This conductor takes 250 A from a cable lug to a pole's fixed contact. In a short circuit of up to 18 kA at 600 V it must also help to push the moving contact away.

Datum: the middle of the fixed contact's seat, which faces forwards; sizes in mm. The seat carries an 8 × 8 contact and, from 4.1 above the middle, an 8 wide steel arc runner. The moving contact's arm lies in front and carries current downwards from the contact.

The lug lies on a forward face 2.5 behind the seat's plane. Its M8 screw is 28 above the datum, tightened to 14 N m, and the case ends 38.5 above the datum. The way through the case is 18.6 wide. Behind the seat there is room for 19 in depth, and down to 13 below the datum.

It sits in an insulating box that can be shaped to hold it. Indoor use, 180,000 a year.

At 250 A I want no more than about 3.6 A/mm². The way allows a bar 18 mm wide, and 4 mm thick gives 72 mm² or 3.5 A/mm². A 3 mm bar would run at 4.6.

The push on the moving arm comes from shape alone. The bar comes down behind the seat, turns through 180° and runs up under the contact. Its current there is opposite to the arm's, and the two repel.

Copper ETP bar is pierced and bent with a 4 mm inside radius, one thickness, so the U has an 8 mm gap and reaches 16 mm behind the seat. A 60° joggle then brings the bar 9.5 mm forwards to the lug's plane. The 8.4 mm hole starts over 9 mm beyond the last bend, so it stays round.

About 28 mm of the bar's length lies in the box. That spreads the lug's 14 N m to roughly 500 N at each end. The two outer corners are rounded, and the bar is silvered for the joints.

The part in build123d (millimetres):

```python
"""Line terminal. X points up, Y forwards and Z across the bar, from the axis on which the moving arm turns.

The middle of the fixed contact's seat, the brief's datum, lies at (27.5, -6.5, 0).
"""

from contextlib import contextmanager
from math import cos, radians, sin
from build123d import *

CUT = Mode.SUBTRACT
MOUNT_Y = (10.5, 149.5)
ROTOR = Vector(94, 28.5)
CASSETTE = (88, 52)
BAR_W = 18
BAR_T = 4
BAR_BEND = 4
BAR_CORNER = 1.5
LOOP, RETURN_LEG, BACK_LEG, JOG, JOG_ANGLE = Vector(24, -14.5), 10, 5.5, 9.5, 60
LINE_END = (65, MOUNT_Y[1] - ROTOR.X, 8.4)
JOG_LEG = (JOG - (2 * BAR_BEND + BAR_T) * (1 - cos(radians(JOG_ANGLE)))) / sin(radians(JOG_ANGLE))


@contextmanager
def extruded(start, end, mode=Mode.ADD, plane=Plane.XY, taper=0):
    """Extrudes the sketch that is drawn inside it from one level over the plane to another."""
    with BuildSketch(mode=Mode.PRIVATE) as sketch:
        yield sketch
    solids = extrude(sketch.sketch, abs(end - start), dir=(0, 0, 1), mode=Mode.PRIVATE).solids()
    if taper:
        solids = [s.draft(s.faces().filter_by(Plane.XY, reverse=True), Plane.XY, taper) for s in solids]
    add([plane.offset(start).location * (s if end > start else s.mirror(Plane.XY)) for s in solids], mode=mode)


def discs(d, *centres, mode=Mode.ADD):
    with Locations(*centres):
        Circle(d / 2, mode=mode)


def both(x):
    return -x, x


def conductor_profile(end, play=0):
    """The blow-off loop and the step to the terminal, from the side."""
    r = BAR_BEND + BAR_T / 2
    with BuildLine(mode=Mode.PRIVATE) as path:
        run = Line(LOOP + (RETURN_LEG + play, r), LOOP + (0, r))
        for angle, length in ((180, BACK_LEG), (JOG_ANGLE, JOG_LEG), (-JOG_ANGLE, 0)):
            bend = JernArc(run @ 1, run % 1, r, angle)
            run = Line(bend @ 1, bend @ 1 + (bend % 1) * (length or end - (bend @ 1).X))
    trace(path.line, BAR_T + 2 * play)


def make_conductor(end, hole, bore, corner=0):
    with BuildPart() as bar:
        with extruded(*both(BAR_W / 2)):
            conductor_profile(end)
        if corner:
            fillet(bar.edges().filter_by(Axis.Y).group_by(Axis.X)[-1], corner)
        with extruded(0, CASSETTE[1], CUT, Plane.XZ):
            discs(bore, (hole, 0))
    return bar.part


result = make_conductor(*LINE_END, BAR_CORNER)
```
